Within a solar panel's laminate, a conductor must pass the current of one column of cells on to the next, at up to 17.4 A, and connect both to the bypass diodes in two junction boxes. When a diode carries the current past shaded cells, all of it goes through that end of the conductor.

It lies in a 17 mm strip between the upper and lower cells. Twelve wires per column come in from each side and end 1.55 mm from the strip's centreline. They are soldered to the conductor's front face, which lies level with the cells' fronts. Behind that plane there is 0.63 mm of depth to the backsheet.

The box centres are 424 mm apart. At each, an opening of 9 x 11 mm, the 9 mm lying along the strip, leads rearward. It is shared with another conductor, which takes the far half. Inside the box a solder tab, 10 mm wide, covers 6.5 to 12.5 mm from the box's centre, towards the other box. Its face lies 5.13 mm behind the cells' fronts. One million a year.

A flat strip can lie in the laminate and turn up into both boxes without a joint, so this is one piece of solder-coated copper, bent to a U. Its ends are folded onto the tabs once the boxes are on.

It is 8 mm wide and 0.4 mm thick, or 3.2 mm². That laps the wires' ends by 2.45 mm on each side, stays 4.5 mm from the cells, and leaves 0.23 mm of encapsulant behind it. At 17.4 A the density is 5.4 A/mm². Over its 418 mm it would lose less than 1 W.

The tails rise 3.2 mm inward of each box's centre, which leaves about 1 mm to the opening's edge. Each fold runs on to 12.2 mm, so 5.7 mm of its length lies on the tab. The bends have 0.4 mm inside radius, one thickness, which soft copper takes.

The model, in FreeCAD:

```python
"""Inner ribbon. x runs from one box's centre toward the other's; z runs rearward from the middle of the strip's thickness, 0.2 mm behind the cells' fronts."""

import FreeCAD as App
import Part
from FreeCAD import Vector

FILM_T = 0.45
CELL_T = 0.18
BACKSHEET_T = 0.3
LAYER_T = FILM_T + CELL_T / 2  # a film with the circuit sunk into it
CELL_W = 210
STRING_GAP = 2
COLUMN_PITCH = CELL_W + STRING_GAP
RIBBON_T, RIBBON_R = 0.4, 0.6  # thickness, and radius of the bends' middle
RIBBON_W = 8
TAIL_X, TAIL_FOLD = 3.2, 9
WALL = 1.6
RIB_H = 1
BED_H = 0.6
FLOOR_AT = BED_H + WALL
PLATE_T = 1
PLATE_AT = FLOOR_AT + RIB_H
PLATE_TOP = PLATE_AT + PLATE_T
TAIL_H = LAYER_T + BACKSHEET_T + CELL_T / 2 + PLATE_TOP


def inner_path(d):
    """Corners of the ribbon's path, moved outwards by d."""
    # up into the box, then folded onto a plate's tab
    tail = [(TAIL_X + TAIL_FOLD, TAIL_H + d), (TAIL_X - d, TAIL_H + d), (TAIL_X - d, -d)]
    path = [*tail, *[(2 * COLUMN_PITCH - x, z) for x, z in reversed(tail)]]
    return [Vector(x, 0, z) for x, z in path]


outer = inner_path(RIBBON_T / 2)
inner = inner_path(-RIBBON_T / 2)

profile = Part.Face(Part.makePolygon([*outer, *reversed(inner), outer[0]]))
profile.translate(Vector(0, -RIBBON_W / 2, 0))
ribbon = profile.extrude(Vector(0, RIBBON_W, 0))

# Round both sides of the bends; the edges across the ribbon are centred on y = 0
for corners, radius in (
    (outer[1:-1], RIBBON_R + RIBBON_T / 2),
    (inner[1:-1], RIBBON_R - RIBBON_T / 2),
):
    bends = [e for e in ribbon.Edges if any((e.CenterOfMass - p).Length < 1e-3 for p in corners)]
    ribbon = ribbon.makeFillet(radius, bends)

result = ribbon
Part.show(result)
```
